- In a robot finger, two of these side by side make the middle joint bend when the knuckle bends.
- Datum: knuckle axis; x toward the tip, y toward the back of the finger. The middle joint's axis is at x = 35 mm.
- One end runs on a fixed 2.02 mm pin, 5 mm from the knuckle axis at 40° from x toward y.
- The other runs on a 2.02 mm pin in the middle segment, 4.6 mm from the middle axis at -55° with the finger straight.
- A 4 mm bush surrounds each axis, and the part must pass both from straight to a 90° knuckle bend.
- Each part works in a gap 1.3 mm wide between lug and fork.
- Load: with 12 N at the fingertip the pair carries up to 210 N in tension, most at a 90° knuckle bend.
- Greased pins, dusty rooms. 300 a year.

With the finger straight, the two pins are 34.5 mm apart, which fixes the length between eyes. The gap allows a flat strip, so the link is laser-cut from 1 mm spring steel 301, leaving 0.3 mm of side room in all. The eyes are reamed to 2.05 mm, 0.03 mm over the pins, because play here shows at the fingertip.

A straight strip 2.3 mm wide would touch the middle joint's bush when the finger is straight. So the strip has a knee 4.5 mm from each eye, set 0.7 mm aside in opposite directions. This opens about 0.5 mm at that bush.

The knees cost some bending. Each link carries 105 N: 46 MPa of plain tension plus 105 × 0.7 / 0.88 = 84 MPa, or 130 MPa in all, which is low for spring steel. The eyes are 3.6 mm across and carry 68 MPa beside the hole.

The part in FreeCAD (millimetres):

```python
"""First link short.

The origin is the centre of the eye on the fixed pin, not the knuckle axis; X runs to the other eye, Y toward the back of the finger.
"""

import math
import FreeCAD as App
import Part
from FreeCAD import Vector

FIRST = {"short": 35, "long": 42}  # base pivot to middle pivot
MIDDLE = {"short": 25.5, "medium": 28.5, "long": 30}  # middle pivot to end pivot
THUMB = 36
THUMB_DRIVE_TILT = 35  # degrees; only the thumb's link uses it
LINK_T = 1
PIN_RUN = 2.05
LINK_EYE, LINK_W, LINK_KNEE = 1.8, 2.3, (4.5, 0.7)
HOUSING_PIN, MIDDLE_PIN, FIRST_PIN, END_PIN = (5, 40), (4.6, -55), (4.1, -3), (4.4, -70)


def polar(r, angle):
    return r * math.cos(math.radians(angle)), r * math.sin(math.radians(angle))


def link_length(span, near, far, offset=0):
    """Between a pin near one pivot and a pin near the next, with the limb straight."""
    return math.dist(polar(near[0], near[1] + offset), (span + polar(*far)[0], polar(*far)[1]))


LINKS = {**{f"First link {k}": link_length(v, HOUSING_PIN, MIDDLE_PIN) for k, v in FIRST.items()},
         **{f"Middle link {k}": link_length(v, FIRST_PIN, END_PIN) for k, v in MIDDLE.items()},
         "Thumb link": link_length(THUMB, HOUSING_PIN, END_PIN, THUMB_DRIVE_TILT)}
name = "First link short"

length, (along, aside) = LINKS[name], LINK_KNEE

line = [(0, 0), (along, aside), (length - along, -aside), (length, 0)]
corners = [Vector(x, y - LINK_W / 2, 0) for x, y in line] + [Vector(x, y + LINK_W / 2, 0) for x, y in line[::-1]]
part = Part.Face(Part.makePolygon(corners + corners[:1])).extrude(Vector(0, 0, LINK_T))
knees = [e for e in part.Edges
         if e.BoundBox.ZLength > LINK_T / 2 and 1 < e.CenterOfMass.x < length - 1]
part = part.makeFillet(6, knees)

# The second eye is turned so that its seam lies inside the link
eye = Part.makeCylinder(LINK_EYE, LINK_T)
other_eye = eye.rotated(Vector(length / 2, 0, 0), Vector(0, 0, 1), 180)
part = part.multiFuse([eye, other_eye]).removeSplitter()
necks = [e for e in part.Edges
         if e.BoundBox.ZLength > LINK_T / 2
         and 0.5 < min(e.CenterOfMass.x, length - e.CenterOfMass.x) < 1.75
         and abs(e.CenterOfMass.y) > 0.5]
part = part.makeFillet(1, necks)

for x in (0, length):
    part = part.cut(Part.makeCylinder(PIN_RUN / 2, LINK_T + 2, Vector(x, 0, -1)))

result = part
Part.show(result)
```
